The machine's teach pendant needs a place to hang when nobody is using it. It should hang behind the front right leg with its screen facing out of the cell.

The leg is 100 mm square steel tube, and its rear face is yours to use. The pendant measures 170 x 240 x 42 mm and weighs about 1 kg. On its back, 70 mm above its middle, is a hook 60 mm wide. The hook's lip hangs down 20 mm and leaves a 4.2 mm gap to the pendant's back. Its seat should be 1,100 mm above the floor, and the pendant should hang 10 mm clear of the leg.

People will brush past it: allow for 100 N sideways at the hook. The pendant must not slide off along its support. One per machine, 60 a year.

A flat S235 plate, 150 mm deep, 160 mm high and 3 mm thick, stands out from the leg's rear face. It is laser-cut, welded on by its edge and coated with the leg, so there is nothing to fold or screw. A 4 mm plate would be too tight for the hook's 4.2 mm gap. Hot-rolled sheet can be 0.2 mm over its size and paint adds about 0.08 mm a side, so 4 mm sheet can reach 4.36 mm and the hook then won't go on. 3 mm sheet comes to 3.36 mm at most, which leaves the hook at least 0.84 mm of play.

The pendant is 170 mm wide and hangs 10 mm clear, which puts the hook's middle 95 mm from the leg. There the upper edge has a notch 62 mm wide and 10 mm deep. The hook drops in with 1 mm to spare on each side, and the horns stop it from sliding. Below the notch, 150 mm of plate backs the pendant, so it doesn't swing when the screen is touched.

A 100 N push comes at the upper edge, so only the upper 80 mm of the root is counted. It bends that by 100 x 95 / (80 x 3² / 6) = 79 MPa, a third of S235's yield strength. The free corners have a 10 mm radius.

CAD program (build123d, mm):

```python
"""Pendant holder. The pendant's hook drops into the notch in its upper edge.

x runs back from the leg's rear face, y is up from the hook's seat, and z points out of the cell.
"""

import math
from build123d import *

PENDANT = (170, 240, 42)
HOLDER_L = 150
HOLDER_H = 150
HOLDER_T = 3  # with sheet tolerance and paint it still enters the hook's 4.2 mm gap


def block(x, y, z, mode=Mode.ADD):
    """A box between limits; a single number is a width about the origin."""
    limits = [s if isinstance(s, tuple) else (-s / 2, s / 2) for s in (x, y, z)]
    with Locations(tuple((a + b) / 2 for a, b in limits)):
        Box(*(abs(b - a) for a, b in limits), mode=mode)


def outline(points, plane=Plane.XY):
    """A polygon; a third number is the radius of that corner."""
    turn = sum(a[0] * b[1] - b[0] * a[1] for a, b in zip(points, points[1:] + points[:1]))
    with BuildSketch(plane) as shape:
        Polygon(*[p[:2] for p in (points if turn > 0 else points[::-1])], align=None)
        for r in sorted({p[2] for p in points if len(p) > 2}):
            fillet([v for v in shape.vertices() if any(len(p) > 2 and p[2] == r and math.dist(p[:2], (v.X, v.Y)) < 0.001 for p in points)], r)
    return shape.sketch


middle = PENDANT[0] / 2 + 10
with BuildPart() as holder:
    extrude(outline([(0, -HOLDER_H), (HOLDER_L, -HOLDER_H, 10), (HOLDER_L, 10, 10), (0, 10)]), amount=HOLDER_T)
    block((middle - 31, middle + 31), (0, 10), (0, HOLDER_T), Mode.SUBTRACT)

result = holder.part
```
